Please design the lid over the crawler's electronics bay; we need 60 a year. Datum: centre plane x = 0, middle axle y = 0, hull sealing face z = 0.

The hull is 110 mm wide and ends at y = −184. At y = 36 it steps up 8 mm, and the lid should finish flush there. The opening spans x ±42, y −172 to 30. Its O-ring lies in the hull, centred 2.4 mm outside that edge. M4 threads wait at x ±50, y −162, −98, −34 and 30.

On top go:
- a cable gland, M12 x 1.5, at (0, −9), through a guard block sealed by a 17 x 1.5 O-ring; the block's two M4 screws enter 4 mm at (±14, −35)
- a pressure indicator, M12 x 1.5, at (−29, 13)
- an M8 gas valve, 12 mm across and 2.5 mm high, at (−28.5, −39), under a flat cover with M3 screws 20 mm fore and aft

Board leads rise 3 mm above the sealing face within x ±35, y −155 to −83. Inside pressure is 0.8 bar; outside is sewage.

The gas pushes on about 88.8 x 206.8 mm, so the lid lifts with 1470 N, or 184 N per screw. An 8 mm plate of 6061-T6 meets the hull's step flush and gives the M12 fittings enough thread. It is milled, then anodised against sewage.

The underside stays flat where the hull's O-ring presses. Inside that line, a 76 x 78 mm pocket, 4 mm deep, clears the board's leads. Taken as a strip 100 mm wide between the screw rows, the remaining 4 mm sees 6 x 100 / 4² = 37.5 MPa, well within the alloy's strength.

The eight screws are countersunk to the lid's top; where their heads overlap the edge chamfer, they stand up to 2 mm proud. The valve sits in a recess 3 mm deep, which lets its cover lie flat. The guard block's O-ring has a groove round the gland hole. The M4 and M3 holes for the fittings are blind, so they open no path for gas. The outer edges are chamfered 2.5 mm, and the top slopes down at the tail.

The model, in build123d:

```python
"""Lid."""

import functools
import math
from build123d import *

HULL_HALF = 55
HULL_END = 184
RIM_Z = 61
TOP = 69
BRIDGE_Y = 36
SMALL_R = 6.5
GROOVE_W = 2.6
GROOVE_DEPTH = 1.5
THIN_W = 2.1
THIN_DEPTH = 1.15
LID_SCREWS = [(s * 50, -162 + 64 * k) for s in (1, -1) for k in range(4)]
LID_CREASE = -162
LID_TAIL = 1.5
LID_EDGE = 2.5
LEAD_Y = -9
BLOCK_SCREWS = [(s * 14, -35) for s in (1, -1)]
INDICATOR_XY, VALVE_XY = (-29, 13), (-28.5, -39)
VALVE_SCREWS = [(0, s * 20) for s in (1, -1)]
PITCH = {2: 0.4, 2.5: 0.45, 3: 0.5, 4: 0.7, 5: 0.8, 6: 1, 8: 1.25}
CLEAR = {2: 2.4, 2.5: 2.9, 3: 3.4, 4: 4.5, 5: 5.5, 6: 6.6}
SUNK_HEAD = 2.24  # head diameter over thread diameter


class Outline(BaseSketchObject):
    """A closed outline. A corner may carry a chamfer or a radius as on a drawing: (x, y, "C0.5"), (x, y, "R3")."""

    def __init__(self, *corners, mode=Mode.ADD):
        points, runs = [Vector(c[0], c[1]) for c in corners], []
        for k, (corner, p) in enumerate(zip(corners, points)):
            back, on = (points[k - 1] - p).normalized(), (points[(k + 1) % len(points)] - p).normalized()
            kind, size = (corner[2][0], float(corner[2][1:])) if len(corner) > 2 else ("", 0)
            half = math.acos(max(-1, min(1, back.dot(on)))) / 2
            leg = size / math.tan(half) if kind == "R" else size
            middle = [p + (back + on).normalized() * (size / math.sin(half) - size)] if kind == "R" else []
            runs.append([p + back * leg, *middle, p + on * leg])
        edges = []
        for run, following in zip(runs, runs[1:] + runs[:1]):
            if len(run) == 3:
                edges.append(Edge.make_three_point_arc(*run))
            for a, b in ([run] if len(run) == 2 else []) + [(run[-1], following[0])]:
                if (a - b).length > 1e-6:
                    edges.append(Edge.make_line(a, b))
        face = Face(Wire(edges))
        super().__init__(face if face.normal_at().Z > 0 else -face, mode=mode)


@functools.cache
def revolved(*corners):
    """A solid of revolution about z from its half section (radius, z)."""
    with BuildPart() as part:
        with BuildSketch(Plane.XZ):
            Outline(*corners)
        revolve(axis=Axis.Z)
    return part.part


def turn(*corners, mode=Mode.ADD):
    add(revolved(*corners), mode=mode)


def tap_depths(d, grip):
    """How deep a blind hole is threaded and drilled, for a screw that enters by grip."""
    thread = round(grip + 1.5 * PITCH[d], 1)
    return thread, round(thread + 1.6 * PITCH[d], 1)


def tap(d, grip):
    """A blind tapped hole: thread, run-out and the drill's point."""
    (thread, drilled), core = tap_depths(d, grip), (d - PITCH[d]) / 2
    turn((0, 0), (d / 2, 0), (d / 2, -thread), (core, -thread), (core, -drilled), (0, -drilled - core * math.tan(math.radians(20))), mode=Mode.SUBTRACT)


def bore(d, depth, lead=0, above=0):
    """A round hole down from the work plane, with a lead-in chamfer."""
    mouth = [(d / 2 + lead, 0), (d / 2, -lead)] if lead else [(d / 2, above)]
    turn((0, above), *mouth, (d / 2, -depth), (0, -depth), mode=Mode.SUBTRACT)


def countersink(d, depth):
    """For an ISO 10642 screw."""
    bore(CLEAR[d], depth, (SUNK_HEAD * d - CLEAR[d]) / 2)


def block(x, y, z, radius=0, mode=Mode.ADD):
    """A block or pocket between two values on each axis, with rounded upright corners."""
    with BuildSketch(Plane.XY.offset(z[0])) as plan:
        with Locations((sum(x) / 2, sum(y) / 2)):
            RectangleRounded(x[1] - x[0], y[1] - y[0], radius) if radius else Rectangle(x[1] - x[0], y[1] - y[0])
    extrude(plan.sketch, amount=z[1] - z[0], mode=mode)


def span(half):
    return -half, half


def groove(path, place, width=GROOVE_W, depth=GROOVE_DEPTH):
    """An O-ring groove along a closed path, down from a work plane."""
    band = Face(path.offset_2d(width / 2)) - Face(path.offset_2d(-width / 2))
    extrude(place * band, amount=depth, dir=-Plane(place).z_dir, mode=Mode.SUBTRACT)


def top_edges(part, axis=Axis.Z, end=-1):
    return part.faces().sort_by(axis)[end].outer_wire().edges()


def circle_path(d):
    return Wire.make_circle(d / 2)


t = TOP - RIM_Z
with BuildPart() as lid:
    with BuildSketch():
        Outline((-HULL_HALF, -HULL_END, "R5"), (HULL_HALF, -HULL_END, "R5"), (HULL_HALF, BRIDGE_Y - 0.2), (-HULL_HALF, BRIDGE_Y - 0.2))
    extrude(amount=t)
    chamfer([e for e in top_edges(lid) if e.center().Y < BRIDGE_Y - 1], LID_EDGE)
    with BuildSketch(Plane.YZ):
        Outline((LID_CREASE, t), (-HULL_END, t), (-HULL_END, LID_TAIL))
    extrude(amount=HULL_HALF, both=True, mode=Mode.SUBTRACT)
    block(span(38), (-158, -80), (0, 4), SMALL_R, Mode.SUBTRACT)  # headroom for the drive board
    with Locations([(x, y, t) for x, y in LID_SCREWS]):
        countersink(4, t)
    with Locations([(x, y, t) for x, y in BLOCK_SCREWS]):
        tap(4, 4)
    with Locations((0, LEAD_Y, t), (*INDICATOR_XY, t)):
        bore(12, t)  # M12 x 1.5
    groove(circle_path(18.5), Pos(0, LEAD_Y, t), THIN_W, THIN_DEPTH)
    with Locations((*VALVE_XY, t)):
        bore(14, 3)
        bore(8, t)  # M8 for the gas valve
        with Locations(VALVE_SCREWS):
            tap(3, 5)

result = lid.part
```
